An upright air cylinder pushes a screwdriver down its slide; this bracket holds the cylinder on the head's tool plate. Datum: the cylinder's axis, at the shoulder of its nose.
- Cylinder to ISO 6432, 16 mm bore, with an M16 x 1.5 nose 16 mm long that points down and takes a nut 6 mm high. The shoulder is 20 mm across.
- The tool plate's flat front face is 21 mm behind the axis. The plate is 8 mm thick. Its back is open here as far as 13 mm to the right of the axis; beyond that the head's carriage lies flat against it, up to 1 mm below the shoulder.
- The screwdriver, 35 mm across, moves up and down beside it. Its axis is 34 mm to the left and 17 mm ahead.
- The driver's clamp rises to 19 mm below the shoulder.
- Thrust 100 N at 0.5 MPa, 121 N at 0.6 MPa, reversing with every screw.
- 300 a year.

The bracket is a short shelf, milled from 6061 in two set-ups. It is 8 mm thick, so the nose passes through it and still has 8 mm below for its 6 mm nut. The hole is 16.5 mm, and the cylinder's shoulder seats on top.

At the tool plate it is 30 mm wide. Toward the front it narrows to 24 mm with 8 mm corners, which leaves more room beside the moving driver.

Two countersunk M4 screws come through the tool plate from behind into the bracket's back, 20 mm apart, so no flange or screw head takes room in front. Their heads must lie flush, because the carriage covers the edge of the right-hand one, and they are driven before the plate goes onto the carriage. At 0.6 MPa the thrust bends the root with 121 x 21 = 2,540 N mm, about 8 MPa. The screws sit at mid-thickness, 4 mm from the edge that the bracket tips over, so each is pulled with 2,540/(2 x 4) = 318 N, which is light for M4.

CAD program (CadQuery, mm):

```python
"""Cylinder bracket. The origin is on the cylinder's axis at the bracket's underside, 8 below the shoulder; y runs back to the tool plate."""

from math import radians, tan
import cadquery as cq

PITCH = {3: 0.5, 4: 0.7, 5: 0.8, 6: 1, 8: 1.25}
TAP_DRILL = {3: 2.5, 4: 3.3, 5: 4.2, 6: 5, 8: 6.8}
CYLINDER_AT = (25, -21)
BRACKET_Z, BRACKET_SCREW = (423, 431), 10


def point(d, depth):
    """The end of a blind hole, as a 118 degree drill leaves it."""
    return (d, depth), (0, depth + d / 2 / tan(radians(59)))


def tapped(origin, size, engaged):
    """A blind thread, running towards -y, for a screw that goes so far in."""
    thread = engaged + 2 * PITCH[size]
    profile = [(0, 0), (size, 0), (size, thread), (TAP_DRILL[size], thread), *point(TAP_DRILL[size], thread + 2 * PITCH[size])]
    return (
        cq.Workplane("XY", origin=origin)
        .polyline([(d / 2, -depth) for d, depth in profile])
        .close()
        .revolve(360, (0, 0), (0, 1))
    )


BRACKET_SCREWS = [(x, sum(BRACKET_Z) / 2) for x in (-BRACKET_SCREW, BRACKET_SCREW)]

t, back = BRACKET_Z[1] - BRACKET_Z[0], -CYLINDER_AT[1]
part = (
    cq.Workplane("XY")
    .polyline([(-15, back), (-15, back - 12), (-12, -13), (12, -13), (15, back - 12), (15, back)])
    .close()
    .extrude(t)
    .edges("|Z")
    .edges("<Y")
    .fillet(8)
    .faces(">Z")
    .workplane(origin=(0, 0, t))
    .hole(16.5)  # ISO 6432 nose, M16 x 1.5
)
for x, z in BRACKET_SCREWS:
    part = part.cut(tapped((x, back, z - BRACKET_Z[0]), 4, 8))

result = part
```
